When its tractor is away, a four-rack carrier is moved by hand. It needs a grip across its front.

- Two vertical posts, 570 mm between centres, each with a front face 40 mm wide.
- The grip is welded to those faces at 1,376 mm above the floor, and must cover a 10 mm vent hole there in each post.
- Hands should find it between 1.2 and 1.35 m above the floor, with room for gloves behind it.
- It must stay within 265 mm of the posts' faces, so that it doesn't stand out beyond the tractor's nose.
- Loads: 350 N of push, and 500 N downward from somebody leaning on it.
- Indoor use. The carrier is hot-dip galvanised after welding, with the grip on it.
- 40 a year.

One bent tube gives a grip with no joints under the hands, and a bender needs no special tooling for 40 a year. I take 30 x 2 mm round tube in S235, which a gloved hand can close around.

The ends start level, so they are cut square and butt flat on the posts over the vent holes. Each leg then drops at 30°, which brings the grip from 1,376 down to about 1,283 mm. All bends have one radius, 90 mm, so a single bending die does the whole bar. A straight grip of 390 mm remains between the corners.

The bar's centre line is 230 mm ahead of the posts and its front 245 mm, inside the 265 limit. Leaning with 500 N right over one leg gives at most 500 x 230 / 1,155 mm³ = 100 MPa at the post.

The bar must drain in the galvanising plant. Openings at the posts alone, 93 mm above the grip, would trap acid and zinc with the carrier upright, and trapped liquid can burst out in the zinc bath. So the grip has two 10 mm holes in its underside, 10 mm in from each end of the straight part. Their edges are smoothed for the hands before the bath, and any drips of zinc after it.

The model, in CadQuery:

```python
"""Push bar. The origin is the middle of one end, on its post's face; z runs forward, x down, and y across to the other post."""

from math import cos, radians, sin
import cadquery as cq

PUSH = (30, 2)
INNER_X = 285
PUSH_R = 90
PUSH_DROP = 30
DRAIN = (10, 10)  # holes under the grip for the zinc bath: diameter, from each end of its straight part
PUSH_BENDS = [("FEED", 45), ("BEND", PUSH_DROP, PUSH_R), ("FEED", 72), ("TURN", 90), ("BEND", 90, PUSH_R), ("FEED", 2 * (INNER_X - PUSH_R)),
              ("BEND", 90, PUSH_R), ("FEED", 72), ("TURN", -90), ("BEND", PUSH_DROP, PUSH_R), ("FEED", 45)]  # level ends to butt the posts
X = cq.Vector(1, 0, 0)
Z = cq.Vector(0, 0, 1)


def leaning(angle, toward, upright):
    return upright * cos(radians(angle)) + toward * sin(radians(angle))


def bend_path(bends):
    """The middle line of bent tube that starts along z and first bends toward x, and the place of its end."""
    here, heading, toward, edges = cq.Vector(0, 0, 0), Z, X, []
    for word, amount, *radius in bends:
        if word == "FEED":
            end = here + heading * amount
            edges.append(cq.Edge.makeLine(here, end))
            here = end
        elif word == "TURN":
            toward = leaning(amount, heading.cross(toward), toward)
        else:
            centre = here + toward * radius[0]
            middle, end = [centre - leaning(-a, heading, toward) * radius[0] for a in (amount / 2, amount)]
            edges.append(cq.Edge.makeThreePointArc(here, middle, end))
            here, heading, toward = end, leaning(amount, toward, heading), leaning(-amount, heading, toward)
    return cq.Wire.assembleEdges(edges), here


diameter, wall = PUSH
path, _ = bend_path(PUSH_BENDS)
_, grip = bend_path(PUSH_BENDS[:5])  # where its straight part begins

tube = cq.Workplane("XY").circle(diameter / 2).circle(diameter / 2 - wall).sweep(path)

drains = (
    cq.Workplane("YZ", origin=(grip.x, 0, grip.z))
    .pushPoints([(grip.y + DRAIN[1], 0), (2 * INNER_X - grip.y - DRAIN[1], 0)])
    .circle(DRAIN[0] / 2)
    .extrude(diameter)  # through the lower wall only
)

result = tube.cut(drains)
```
